Please design the upper cover of a robot's wrist camera, 1,000 a year, IP54, exposed to knocks and wiping.

Measure x from the tool axis and z up from the tool flange. The lower cover meets yours at z 14 on an oval 60 mm along x and 66 across, centred at x 75 (superellipse, exponent 2.8). A foam gasket lies between.

The camera's bracket enters through your inner side. Its neck is 30 wide, reaches out to x 54 and up to z 49, and has 2 mm foam tape on its sides and top, to be squeezed to 1.35. Your part goes on from above. Two 2.9 mm tapping screws come up through the bracket's shelf, whose top is at z 23, at x 58.5 and 91.5 on the centre line; 9 mm of each stands out.

It carries three sealed buttons with 9 mm bodies on one side. The wrist turns past above z 69 and within 44 mm of the axis.

A domed shell with buttons and screw bosses suits moulding. PC-ABS takes knocks and paint. The wall is 2 mm, with 1.4° of draft on the sides, so the mould opens straight up.

The dome ends at z 64, 5 mm below the turning wrist, and its inner side stays 45 mm from the axis.

The slot for the neck is open at the bottom, so the hood slides down over it. It's 33.0 mm wide at the foot and 32.4 at the top. The free foam is 34 wide, so square lower edges would catch it by 0.5 mm a side and might scrape it off; only the last 0.3 would be squeezed gradually. Those edges are therefore bevelled 1 mm at 45°. The slot starts 35 mm wide, 0.5 mm clear of the foam on each side, and the gasket below swells into the bevels.

Two 6 mm bosses hang from the roof to the shelf. Each has a 2.3 mm pilot hole. For the screw 11 mm of depth would do, with 2 mm beyond its end, but above so short a hole the boss would be solid and grow to 6.7 mm at the roof, over three times the wall: it would cool slowly and leave a sink mark on the dome. So the holes are cored on to 32 mm deep with the same taper, which leaves 1.9 to 2.5 mm of plastic round them. That takes core pins only 2.3 mm thick at the foot and 1.7 at the tip, which the melt can bend, so they must be hardened and exchangeable. At the roof the bosses are still thicker than the 2 mm wall, so the first mouldings must be checked for sink marks and bent holes before any are painted.

The button holes don't line up with the mould's opening, so they're drilled afterwards. They sit in a strip 19 mm wide, sunk 0.5 mm.

The part in CadQuery (millimetres):

```python
"""Camera hood. Here the tool flange lies at z = -113, so the brief's z is this z plus 113; x is the same."""

import cadquery as cq
from math import cos, radians, sin, tan

MOULD_DRAFT = 1.4
GASKET_GAP = 1.35
CAMERA_X = 75
CAMERA_DEEP = 30
CAMERA_WIDE = 33
CAMERA_TOP = -49
CAMERA_SEAM = -99
CAMERA_FULL = 2.8
CAMERA_DOME = 34
STRIP_W = 19
KEY_D = 9
CAMERA_WALL, NECK_X, NECK_W, NECK_T, NECK_TOP, SHELF_Z, SHELF_T = 2, 39.5, 30, 14.5, -64, -94, 4
HOOD_SCREWS, HOOD_BOSS_D = [(CAMERA_X - 16.5, 0), (CAMERA_X + 16.5, 0)], 6
NOTCH_BEVEL = 1  # leads the foam tape into the slot


def lean(height, angle):
    return height * tan(radians(angle))


def loop(points):
    edge = cq.Edge.makeSpline([cq.Vector(*p) for p in points], periodic=True, parameters=list(range(len(points) + 1)))
    return cq.Wire.assembleEdges([edge])


def full(angle, n):
    """A point of the unit superellipse: n = 2 is a circle, more is fuller."""
    c, s = cos(radians(angle)), sin(radians(angle))
    k = (abs(c) ** n + abs(s) ** n) ** (-1 / n)
    return c * k, s * k


def camera_oval(z, inset=0, f=1):
    return loop([(CAMERA_X + (CAMERA_DEEP - inset) * f * u, (CAMERA_WIDE - inset) * f * v, z) for u, v in (full(t, CAMERA_FULL) for t in range(0, 360, 10))])


def hood_skin(wall=0):
    """The camera's domed upper half, or what lies so deep under it."""
    waist = CAMERA_TOP - CAMERA_DOME
    rows = [(CAMERA_SEAM - wall, 1), ((CAMERA_SEAM + waist) / 2, 1)]
    rows += [(waist + (CAMERA_DOME - wall) * v, u) for u, v in (full(t, 2.3) for t in range(0, 85, 12))]
    ovals = [camera_oval(z, wall + lean(z - CAMERA_SEAM, MOULD_DRAFT), f) for z, f in rows]
    return cq.Workplane(obj=cq.Solid.makeLoft(ovals))


HOOD_KEYS = [cq.Location((CAMERA_X, -y, z), (tilt, 0, 0)) for y, z, tilt in ((33, -87, 90), (32, -75.5, 80), (20.5, -55, 35))]


def hood_outside():
    reach = CAMERA_TOP - (CAMERA_SEAM + 2 + STRIP_W / 2)
    strip = (
        cq.Workplane("XZ")
        .center(CAMERA_X, CAMERA_TOP)
        .slot2D(2 * reach + STRIP_W, STRIP_W, 90)
        .extrude(40, both=True)
        .cut(hood_skin(0.5))
    )
    return hood_skin().cut(strip)


def hood_room():
    """The inside, less two bosses for the screws."""
    room = hood_skin(CAMERA_WALL)
    for x, y in HOOD_SCREWS:
        foot = cq.Vector(x, y, SHELF_Z + SHELF_T)
        room = room.cut(cq.Workplane(obj=cq.Solid.makeCone(HOOD_BOSS_D / 2, HOOD_BOSS_D / 2 + lean(45, 0.6), 45, foot)))
        room = room.union(cq.Workplane(obj=cq.Solid.makeCone(1.15, 0.83, 32, foot)))  # far past the screw, so that the boss isn't solid under the dome
    return room


def hood_notch():
    """The hood slides down over the foam tape on the bracket's neck."""
    top = NECK_TOP + GASKET_GAP
    half, foot = (NECK_W / 2 + GASKET_GAP + way * lean(top - CAMERA_SEAM, 0.55) / 2 for way in (-1, 1))
    side = [(foot + 2 * NOTCH_BEVEL, CAMERA_SEAM - NOTCH_BEVEL), (foot, CAMERA_SEAM + NOTCH_BEVEL), (half, top)]
    return (
        cq.Workplane("YZ")
        .workplane(offset=NECK_X)
        .polyline(side + [(-y, z) for y, z in side[::-1]])
        .close()
        .extrude(NECK_T + 0.3)
    )


part = hood_outside().cut(hood_room()).cut(hood_notch())
for key in HOOD_KEYS:
    part = part.cut(cq.Workplane(cq.Plane(key)).circle(KEY_D / 2).extrude(-6))

result = part
```
